This is the lower half of a hand-held remote that must survive 1 m drops. Its bottom is z = 0; the origin lies midway between the sticks. The upper half meets it at z = 17 on a two-grip outline of 103 x 66 mm. Four of its bosses, 4.2 mm across, reach down to z = 15.5 at (±38, -31) and (±11, 16.3) for 2 x 6 mm screws from below. A circuit board lies at z = 15.3, screwed at (±36, -16); thumbs press on it at (±26, 0) and (±25, -23). Three AAA cells lie along x at y = -15.3, -4.5 and 6.3, z = 7, with their plus ends toward +x, -x and +x. Contact plates, 6 x 0.3 mm, hang from the board to z = 3.9 with faces at x = ±24.6, and take up to 4.7 N from the coil springs on the minus plates, 5.5 mm across and 8 mm long when free. Reversed cells must not touch the plus plates. A 1.5 mm door hooks in at x = -26.3 and is screwed at (30.5, -4.5) with a captive 2 x 10 mm screw, necked for 5.7 mm under its head. 200,000 a year.

Everything here opens either up or down, so the part can be one ABS moulding from a mould without slides. The skin is 1.5 mm thick and rounds into a flat bottom.

The cells' hold opens downward, with 1.2 mm side walls and a roof at z = 12.5. Teeth under the roof keep the cells in their rows. Each contact plate stands in a pocket that opens upward. The pocket's back takes the spring force, which would otherwise bend the plate's joint with the board. Beside each plus plate, two ribs stand 0.6 mm proud of it: a cell's pip passes between them, but a reversed cell's flat end stops on them.

Screw towers take the heads up to z = 14, so that 6 mm screws reach 4.5 mm into the bosses. Their upper ends are sockets 1.5 mm deep that line up the two halves.

Two posts under the sticks and two under the buttons, 2.4 mm across at the foot, carry the thumbs' pushes.

The model, in CadQuery:

```python
"""Remote belly."""

import math
import cadquery as cq

DRAFT = 0.75
SHUT_OFF = 3  # the lean of an opening's edges where the mould's halves shut on each other
GRIP = [(0, 22.5), (12, 22.5), (23, 22.2), (31, 20.2), (38.5, 15.2), (44, 7.5), (48.3, -3), (50.8, -14), (51.3, -23), (49.3, -31.5),
        (44, -38.5), (37, -42.3), (30, -43.2), (24, -41.2), (19, -37), (14, -33.4), (7, -32), (0, -31.8)]  # right half of the seam
GRIP_WALL, SEAM_Z, BELLY_ROUND = 1.5, 17, 7
TX_Z = 15.3
AAA_PITCH = 10.8
AAA_Y = -4.5
HOLD_X, HOLD_Y, HOLD_TOP, HOLD_WALL = 24.4, 16.5, 12.5, 1.2  # the cells' hold
SADDLE_X, SADDLE_T, SADDLE_Z, SADDLE_TIP_W, SADDLE_ROOT_W = 12, 1, 9.2, 1, 5  # the teeth between the cells
GUARD_OUT, GUARD_W = 0.6, 1.6  # ribs that stand before each plus contact and pass only a cell's pip
SIGN_L, SIGN_W, SIGN_DEPTH = 16, 5, 0.2  # each cell's outline, sunk in the hold's roof
DOOR_X, DOOR_Y, DOOR_END_Y, DOOR_SCREW_X, DOOR_TAB_Y, DOOR_TAB_W, DOOR_CUP_D, DOOR_CUP_H = (-26.3, 35), 17.7, 6, 30.5, AAA_PITCH / 2, 3.4, 6.6, 3.2
DOOR_SCREW_L = 10
DOOR_SCREW_NECK = 5.7
TOWERS, TX_SCREWS = [(-38, -31), (38, -31), (-11, 16.3), (11, 16.3)], [(-36, -16), (36, -16)]
TX_POSTS, TX_POST_D = [(x * side, y) for x, y in ((31, 2.5), (24, -25.5)) for side in (-1, 1)], 2.4  # under the sticks and the face buttons, clear of the door's tabs
GRIP_PILOT_D = 1.6
GRIP_CLEAR_D = 2.3
GRIP_BOSS_D = 4.2
GRIP_HEAD_D = 4.4
CONTACT_X, CONTACT_T, CONTACT_W, CONTACT_Z = 24.6, 0.3, 6, 3.9  # the plates' faces and lower edges
SPRING_FREE = 8
tan = lambda degrees: math.tan(math.radians(degrees))


def both_sides(half):
    """The points of a plan's right half, followed by those of its left half."""
    return [*half, *[(-x, y) for x, y in reversed(half) if x]]


def both_ends(quarter):
    """The points of a plan's half toward +y, followed by those of its half toward -y."""
    return [*quarter, *[(x, -y) for x, y in reversed(quarter) if y]]


def block(x0, x1, y0, y1, z0, z1, draft=0):
    """A rectangle drawn from z0 to z1; with draft it narrows toward z1."""
    plan = cq.Workplane("XY", origin=((x0 + x1) / 2, (y0 + y1) / 2, z0)).rect(x1 - x0, y1 - y0)
    return plan.extrude(z1 - z0, taper=draft) if draft else plan.extrude(z1 - z0)


def turned(points):
    """A section of points (r, z), revolved about z."""
    return cq.Workplane("XZ").polyline(points).close().revolve(360, (0, 0, 0), (0, 1, 0))


def post(d, z0, z1, draft=DRAFT):
    """A round boss, peg or core pin, d across at z0, narrowing toward z1."""
    return turned([(0, z0), (d / 2, z0), (d / 2 - abs(z1 - z0) * tan(draft), z1), (0, z1)])


def pilot(d, z0, z1):
    """A cored hole that opens at z0 with a lead-in."""
    lead = math.copysign(0.25, z1 - z0)
    return turned([(0, z0), (d / 2 + 0.2, z0), (d / 2, z0 + lead), (d / 2 - abs(z1 - z0) * tan(0.6), z1), (0, z1)])


def placed(tool, places):
    """A copy of the tool at each point or location."""
    shape = tool.val()
    return cq.Workplane("XY").pushPoints(places).eachpoint(lambda place: shape.moved(place))


def grip_section(by, z):
    """The remote's seam, by inside it, at height z."""
    seam = [cq.Vector(x, y, z) for x, y in both_sides(GRIP)]
    ways = [(seam[(k + 1) % len(seam)] - seam[k - 1]).normalized() for k in range(len(seam))]
    points = [p + cq.Vector(way.y, -way.x, 0) * by for p, way in zip(seam, ways)]
    return cq.Wire.assembleEdges([cq.Edge.makeSpline(points, periodic=True)])


def belly_body(by=0):
    """The remote's lower half, by under its skin: it rounds from the seam into a flat bottom."""
    last, sections = math.radians(72), []
    for k in range(7):
        turn = last * k / 6
        inward = 0.93 * (1 - math.cos(turn)) / (1 - math.cos(last)) + 0.07 * k / 6
        sections.append(grip_section(by + (BELLY_ROUND - by * 0.55) * inward, SEAM_Z - (SEAM_Z - by) * math.sin(turn) / math.sin(last)))
    return cq.Workplane(obj=cq.Solid.makeLoft(sections))


SPIGOT_Z = SEAM_Z - 1.5
HEAD_SEAT_Z = SPIGOT_Z - GRIP_WALL
DOOR_SEAT_Z = DOOR_CUP_H - HOLD_WALL


def door_room(wall=0):
    """The door's rebate. It narrows toward its screw, and so stays on the flat of the bottom."""
    gap = wall + 0.15
    return (
        cq.Workplane("XY", origin=(0, AAA_Y, -1))
        .polyline(both_ends([(DOOR_X[1], DOOR_END_Y), (-DOOR_X[0], DOOR_Y), (DOOR_X[0], DOOR_Y)]))
        .close()
        .offset2D(gap, "intersection")
        .extrude(GRIP_WALL + wall + 1)
        .edges("|Z")
        .fillet(2 + gap)
    )


def hold(wall=0):
    """All that opens toward the floor: the cells' hold, the door's rebate and cup, the screws' towers; with wall, the plastic round them too."""
    end = HOLD_X + 1.35 * wall + 0.1  # the end walls are thicker by the contacts' pockets
    plan = cq.Sketch().rect(2 * end, 2 * (HOLD_Y + wall + 0.1)).vertices().fillet(0.5 + wall)
    return (
        cq.Workplane("XY", origin=(0, AAA_Y, -1))
        .placeSketch(plan)
        .extrude(HOLD_TOP + wall + 1, taper=0.6)
        .union(door_room(wall))
        .union(post(DOOR_CUP_D + 0.6 + 2 * wall, -1, DOOR_CUP_H + wall).translate((DOOR_SCREW_X, AAA_Y, 0)))
        .union(placed(post(GRIP_HEAD_D + 0.3 + 2 * wall, -1, HEAD_SEAT_Z + wall, 0.6), TOWERS))
    )


CELL_ROWS = [(AAA_Y + row * AAA_PITCH, way) for row, way in ((-1, 1), (0, -1), (1, 1))]  # each cell's place, and the way that its plus points along x
contact_place = lambda y, side: cq.Location((side * CONTACT_X, y, 0), (0, 0, 1), 90 - 90 * side)  # x points into the wall
CONTACTS = [contact_place(y, side) for y, _ in CELL_ROWS for side in (-1, 1)]
PLUS_ENDS, MINUS_ENDS = [[contact_place(y, pole * way) for y, way in CELL_ROWS] for pole in (1, -1)]
POCKET_W = CONTACT_W + 0.4


def contact_pockets():
    """A pocket in the end wall for each plate, whose sill covers the plate's edge."""
    back, roof_z = CONTACT_T + 0.05, HOLD_TOP + HOLD_WALL
    lean, half = (roof_z - CONTACT_Z) * tan(0.6), POCKET_W / 2 + (roof_z - CONTACT_Z) * tan(SHUT_OFF)
    pocket = (  # the mould shuts on its front and sides; its back, which bears the plate, is nearly upright
        block(-1.4, 2, -half, half, roof_z, CONTACT_Z - 0.2, SHUT_OFF)
        .intersect(block(-2, back + lean, -half - 1, half + 1, roof_z, CONTACT_Z - 0.2, 0.6))
        .union(block(-1.7, back + lean + 0.3, -half - 0.3, half + 0.3, roof_z, roof_z - 0.5, 35))
    )
    return placed(pocket, CONTACTS)


def spring_openings():
    """The openings in the roof through which plate and spring come down."""
    return placed(block(-SPRING_FREE - 0.5, -1, -POCKET_W / 2, POCKET_W / 2, HOLD_TOP - 0.2, TX_Z), MINUS_ENDS)


def cell_teeth():
    """The teeth that keep the cells in their rows."""
    tooth = (
        cq.Workplane("YZ")
        .polyline(both_sides([(SADDLE_TIP_W / 2, SADDLE_Z), (SADDLE_ROOT_W / 2, HOLD_TOP)]))
        .close()
        .extrude(SADDLE_T / 2, both=True)
    )
    return placed(tooth, [(x, AAA_Y + y) for x in (-SADDLE_X, SADDLE_X) for y in (-AAA_PITCH / 2, AAA_PITCH / 2)])


def cell_guards():
    """The ribs that keep a reversed cell off its plus contact."""
    guard = block(-GUARD_OUT - 0.05, 0.3, -GUARD_W / 2, GUARD_W / 2, HOLD_TOP, CONTACT_Z + 0.5, 0.6)
    aside = (POCKET_W + GUARD_W - 0.3) / 2  # the pockets trim their inner faces
    return placed(guard, [place * cq.Location((0, y, 0)) for place in PLUS_ENDS for y in (-aside, aside)])


def cell_signs():
    sign = (
        cq.Workplane("XY", origin=(0, 0, HOLD_TOP))
        .polyline(both_ends([(-SIGN_L / 2, SIGN_W / 2), (SIGN_L / 2, SIGN_W / 2), (SIGN_L / 2, SIGN_W / 5), (SIGN_L / 2 + 1.5, SIGN_W / 5)]))
        .close()
        .extrude(SIGN_DEPTH)
    )
    return placed(sign, [cq.Location((0, y, 0), (0, 0, 1), 90 - 90 * way) for y, way in CELL_ROWS])


def tab_slots():
    """The openings over the bottom's edge that take the door's tabs."""
    slot = block(DOOR_X[0] - 3, -HOLD_X + 1, -DOOR_TAB_W / 2 - 0.3, DOOR_TAB_W / 2 + 0.3, GRIP_WALL, DOOR_CUP_H + 0.3)
    return placed(slot, [(0, AAA_Y + y) for y in (-DOOR_TAB_Y, DOOR_TAB_Y)])


def make_remote_belly():
    door_screw = (DOOR_SCREW_X, AAA_Y, 0)
    cavity = (
        belly_body(GRIP_WALL)
        .cut(hold(HOLD_WALL))
        .cut(placed(post(GRIP_HEAD_D + 2 * HOLD_WALL - 0.05, HEAD_SEAT_Z, SEAM_Z), TOWERS))
        .cut(placed(post(GRIP_BOSS_D + 0.2, 0, TX_Z, 0.6), TX_SCREWS))
        .cut(placed(post(TX_POST_D, 0, TX_Z, 0.6), TX_POSTS))
    )
    return (
        belly_body()
        .cut(cavity)
        .cut(placed(pilot(GRIP_PILOT_D, TX_Z, GRIP_WALL + 0.5), TX_SCREWS))
        .union(post(GRIP_BOSS_D + 0.2, DOOR_CUP_H + 0.5, DOOR_SEAT_Z + DOOR_SCREW_L + 1.7).translate(door_screw))
        .cut(hold())
        .union(cell_teeth())
        .union(cell_guards())
        # the undone screw's thread has room before the pilot hole
        .cut(pilot(GRIP_CLEAR_D, DOOR_CUP_H, DOOR_SEAT_Z + DOOR_SCREW_NECK).translate(door_screw))
        .cut(pilot(GRIP_PILOT_D, DOOR_SEAT_Z + DOOR_SCREW_NECK, DOOR_SEAT_Z + DOOR_SCREW_L + 0.6).translate(door_screw))
        .cut(placed(post(GRIP_CLEAR_D, HEAD_SEAT_Z, SPIGOT_Z, 0), TOWERS))
        .cut(placed(pilot(GRIP_BOSS_D + 0.3, SEAM_Z, SPIGOT_Z), TOWERS))
        .cut(contact_pockets())
        .cut(spring_openings())
        .cut(cell_signs())
        .cut(tab_slots())
    )


result = make_remote_belly()
```
